- Link between a robot's forearm roll drive and its wrist-bend drive; gear shafts run inside.
- Datum: wrist centre; x forward, y across, z up.
- Roll drive: face at x = −310, 16 M12 on 176 mm, O-ring 195 mm.
- Bearing sleeve along x: seats 84 mm (x = −56 to −92) and 90 mm (from −234 back); flange 118 × 10 mm on a 1 mm shim, its back at x = −302, six M6 on 106 mm.
- Bend drive: face at y = 70, spigot 100 × 7 mm, 16 M12 on 164 mm.
- Opposite side: bearing 65 × 100 × 11 mm and lip seal 65 × 100 × 8 mm, outer face at y = −66.
- Mitre gears inside: 82 mm across.
- Each drive is clocked by one 12 mm diamond pin on its screw circle: 11.25° below +y at the roll drive, 11.25° below +x at the bend drive. The roll drive's grease port, 10 mm, lies 70 mm off its axis, 56.25° below +y.
- The tilting hand leaves 148 mm round the y axis up to y = 24, widening in a cone to 238 mm at y = 42 and beyond, between y = −69 and 75. It swings ±120° and needs end stops.
- Peak: 7,750 N m in bending and in twist.
- IP67, grease inside; 200 a year.

A hollow elbow piece with two large faces at right angles suits a cored casting. I choose ductile iron, sand cast, then milled and bored from three sides and painted.

- **Neck:** an oval that tapers from 188 mm behind to about 126 × 110 mm at the front sleeve seat, round an 88 mm cored way. The section modulus there, round the 84 mm seat, is about 105 cm³, so 7,750 N m gives 74 MPa in bending.
- **Sleeve seats:** both are bored from the rear in one line, because they carry the mitre gears' shaft. The flange recess is 19 mm deep.
- **Bend-drive threads:** drilled only 24 mm deep. They end at y = 46, 4 mm clear of the front sleeve seat. A drill's point would take 3 mm of that, so the hole at x = −82 is finished with a flat bottom.
- **Near side:** one 100 mm bore, 19 mm deep, takes both bearing and seal.
- **Head:** 136 mm round, 6 mm inside the hand's clearance.
- **Lugs:** one above and one below the neck act as tilt stops.
- **Grease:** plugged outlets for both drives; the roll drive's passage goes through the rear flange.

The model, in CadQuery:

```python
"""Wrist body."""

import math
import cadquery as cq

STOCK, DRAFT, LEAD = 3, 1, 1  # machining stock; draft in degrees; the lead-in chamfer of a seat
SNUG = 0.012
WRIST_BACK = -310
WRIST_FLANGE_D = 238
HEAD_D = 136
HEAD_NEAR = -66
J5_FACE = 70
WRIST_NECK = ((-252, 94, 94), (-225, 87, 86), (-190, 79, 79), (-150, 68, 70), (-110, 65, 61), (-70, 63, 55), (-20, 61, 54))  # x, half width, half height
SLEEVE_FLANGE = (118, 10)
SLEEVE_SUNK = 19
SLEEVE_FRONT, SLEEVE_REAR = (84, 56, 92), (90, 234)  # its two seats
J5_SEAL = (65, 100, 8)
BEARINGS = {"16013": (65, 100, 11)}
THREADS = {6: 1, 8: 1.25, 12: 1.75}  # pitches
OVER = 0.5  # a drill starts this far above its face


def ahead(x):
    return cq.Plane((x, 0, 0), (0, 1, 0), (1, 0, 0))


def behind(x):
    return cq.Plane((x, 0, 0), (0, 1, 0), (-1, 0, 0))


def far(x, y, z):
    return cq.Plane((x, y, z), (1, 0, 0), (0, 1, 0))


def near(x, y, z):
    return cq.Plane((x, y, z), (1, 0, 0), (0, -1, 0))


def polar(r, angle):
    return r * math.cos(math.radians(angle)), r * math.sin(math.radians(angle))


def circle_of(r, count, start=0):
    return [polar(r, start + 360 * k / count) for k in range(count)]


def rim(axis, r, angle):
    """The plane that touches a cylinder of radius r round the z of a plane."""
    out = axis.toWorldCoords(polar(1, angle)) - axis.origin
    return cq.Plane(axis.origin + out * r, axis.zDir, out)


def outline(plane, corners):
    """A polygon; a corner's third number is its radius."""
    points = [cq.Vector(*c[:2]) for c in corners]
    path = cq.Workplane(plane).moveTo(points[0].x, points[0].y)
    for k in range(1, len(corners)):
        here = points[k]
        if len(corners[k]) == 2:
            path = path.lineTo(here.x, here.y)
            continue
        r = corners[k][2]
        a = (points[k - 1] - here).normalized()
        b = (points[(k + 1) % len(points)] - here).normalized()
        half = a.getAngle(b) / 2
        start = here + a * (r / math.tan(half))
        middle = here + (a + b).normalized() * (r / math.sin(half) - r)
        end = here + b * (r / math.tan(half))
        path = path.lineTo(start.x, start.y).threePointArc((middle.x, middle.y), (end.x, end.y))
    return path.close()


def drafted(d, height):
    return d - 2 * height * math.tan(math.radians(DRAFT + 0.2))


def tapped(body, face, spots, m, thread, depth=None):
    pitch = THREADS[m]
    return (
        body.copyWorkplane(cq.Workplane(face).workplane(offset=OVER))
        .pushPoints(spots)
        .cboreHole(round(m - pitch + 0.001, 1), m, thread + OVER, (depth or thread + 3 * pitch) + OVER)
    )


def drill(body, face, spots, d, depth):
    return body.copyWorkplane(cq.Workplane(face).workplane(offset=OVER)).pushPoints(spots).hole(d, depth + OVER)


J4_AT = behind(WRIST_BACK)
J5_AT = far(0, J5_FACE, 0)
ZERO_ANGLES = {"J4": 101.25, "J5": 101.25}  # of the mastering holes
PORT_D = 10
J4_PORT = (70, 56.25)
ALONG_X = (360, (0, 0, 0), (1, 0, 0))
ALONG_Y = (360, (0, 0, 0), (0, 1, 0))

# the casting
neck = cq.Solid.makeLoft(
    [cq.Wire.makeEllipse(y, z, cq.Vector(x, 0, 0), cq.Vector(1, 0, 0), cq.Vector(0, 1, 0)) for x, y, z in WRIST_NECK]
)
flange_r = WRIST_FLANGE_D / 2
flange = outline(
    "XY",
    [(WRIST_BACK - STOCK, 0), (WRIST_BACK - STOCK, flange_r), (-274, flange_r, 4), (-273, 112), (-244, 110, 5), (-240, 70), (-240, 0)],
).revolve(*ALONG_X)
head = outline(
    "XY",
    [(0, 0), (0, HEAD_NEAR - STOCK), (drafted(HEAD_D, 68) / 2, HEAD_NEAR - STOCK), (HEAD_D / 2, 0)],
).revolve(*ALONG_Y)
bell = outline(
    "XY",
    [(0, 0), (HEAD_D / 2, 0), (HEAD_D / 2 - 1, 30, 12), (114, 46, 4), (114, J5_FACE + STOCK), (0, J5_FACE + STOCK)],
).revolve(*ALONG_Y)
skin = cq.Workplane(obj=neck).union(flange).union(head).union(bell)

stop = outline("XZ", [(-212, -50), (-208, -90, 4), (-146, -74, 4), (-142, -50)]).extrude(26, taper=2)
for half_stop in (stop, stop.mirror("XZ")):  # J5 stops
    skin = skin.union(half_stop).union(half_stop.mirror("XY"))

boss = (
    cq.Workplane("XY", origin=(-178, 0, 0))
    .polyline([(0, -82), (17, -82), (20, -60), (0, -60)])
    .close()
    .revolve(*ALONG_Y)
)
skin = skin.union(boss)

# the rooms inside, with the sleeve's front seat
front_d, front_0, front_1 = SLEEVE_FRONT
rooms = (
    cq.Workplane("XY")
    .polyline([
        (WRIST_BACK - 20, 0), (WRIST_BACK - 20, 42), (-236, 42), (-236, 44),
        (-front_1, 44), (-front_1, front_d / 2), (-front_0, front_d / 2), (-front_0, 44), (0, 44), (0, 0),
    ])
    .close()
    .revolve(*ALONG_X)
)
rooms = rooms.union(cq.Workplane("XZ").circle(45).extrude(20 - HEAD_NEAR))
rooms = rooms.union(cq.Workplane(far(0, -44, 0)).circle(47).extrude(J5_FACE + 20 + 44))
body = skin.cut(rooms)

# machined faces and seats
sleeve_face = WRIST_BACK + SLEEVE_SUNK
rear_r, rear_end = SLEEVE_REAR[0] / 2, -SLEEVE_REAR[1]
wrist_rear = (
    cq.Workplane("XY")
    .polyline([
        (WRIST_BACK - STOCK - 1, 0), (WRIST_BACK - STOCK - 1, flange_r + 2), (WRIST_BACK, flange_r + 2),
        (WRIST_BACK, SLEEVE_FLANGE[0] / 2 + 1), (sleeve_face, SLEEVE_FLANGE[0] / 2 + 1),
        (sleeve_face, rear_r + LEAD), (sleeve_face + LEAD, rear_r), (rear_end, rear_r), (rear_end, 0),
    ])
    .close()
    .revolve(*ALONG_X)
)
wrist_far = (
    cq.Workplane("XY")
    .polyline([
        (0, J5_FACE - 8), (50, J5_FACE - 8), (50, J5_FACE - LEAD), (50 + LEAD, J5_FACE),
        (116, J5_FACE), (116, J5_FACE + STOCK + 1), (0, J5_FACE + STOCK + 1),
    ])
    .close()
    .revolve(*ALONG_Y)
)
J5_SEAT_DEPTH = BEARINGS["16013"][2] + J5_SEAL[2]  # one bore takes J5's near bearing and, outside that, a lip seal
seat_r = (BEARINGS["16013"][1] - SNUG) / 2
wrist_near = (
    cq.Workplane("XY")
    .polyline([
        (0, HEAD_NEAR - STOCK - 1), (HEAD_D / 2 + 1, HEAD_NEAR - STOCK - 1), (HEAD_D / 2 + 1, HEAD_NEAR),
        (seat_r + LEAD, HEAD_NEAR), (seat_r, HEAD_NEAR + LEAD),
        (seat_r, HEAD_NEAR + J5_SEAT_DEPTH), (0, HEAD_NEAR + J5_SEAT_DEPTH),
    ])
    .close()
    .revolve(*ALONG_Y)
)
body = body.cut(wrist_rear).cut(wrist_far).cut(wrist_near)

# screw holes
J5_THREAD, J5_DRILLED = 21, 24  # the carrier's holes end short of the bevel sleeve's seat
body = tapped(body, J4_AT, circle_of(88, 16), 12, 22)
body = tapped(body, J5_AT, circle_of(82, 16), 12, J5_THREAD, J5_DRILLED)
body = tapped(body, behind(sleeve_face), circle_of(53, 6), 6, 16)
body = tapped(body, near(-178, -82, 0), [(0, 0)], 12, 14, 40)
body = tapped(body, near(-156, -26, 0), [(0, -68), (0, 68)], 8, 12)

# J4's grease leaves here
body = drill(body, J4_AT, [polar(*J4_PORT)], PORT_D, 27)
J4_OUTLET = rim(behind(WRIST_BACK + 27), flange_r, J4_PORT[1])
body = tapped(body, J4_OUTLET, [(0, 0)], 12, 14, flange_r - J4_PORT[0] + 7)

# diamond pins
body = drill(body, J4_AT, [polar(88, 11.25)], 12, 12)
body = drill(body, J5_AT, [polar(82, 11.25)], 12, 12)

# mastering holes, 8 H7, square to the joints' axes
body = drill(body, rim(ahead(WRIST_BACK + 20), flange_r, ZERO_ANGLES["J4"]), [(0, 0)], 8, 12)
body = drill(body, rim(near(0, J5_FACE - 11, 0), 114, ZERO_ANGLES["J5"]), [(0, 0)], 8, 12)

result = body
```
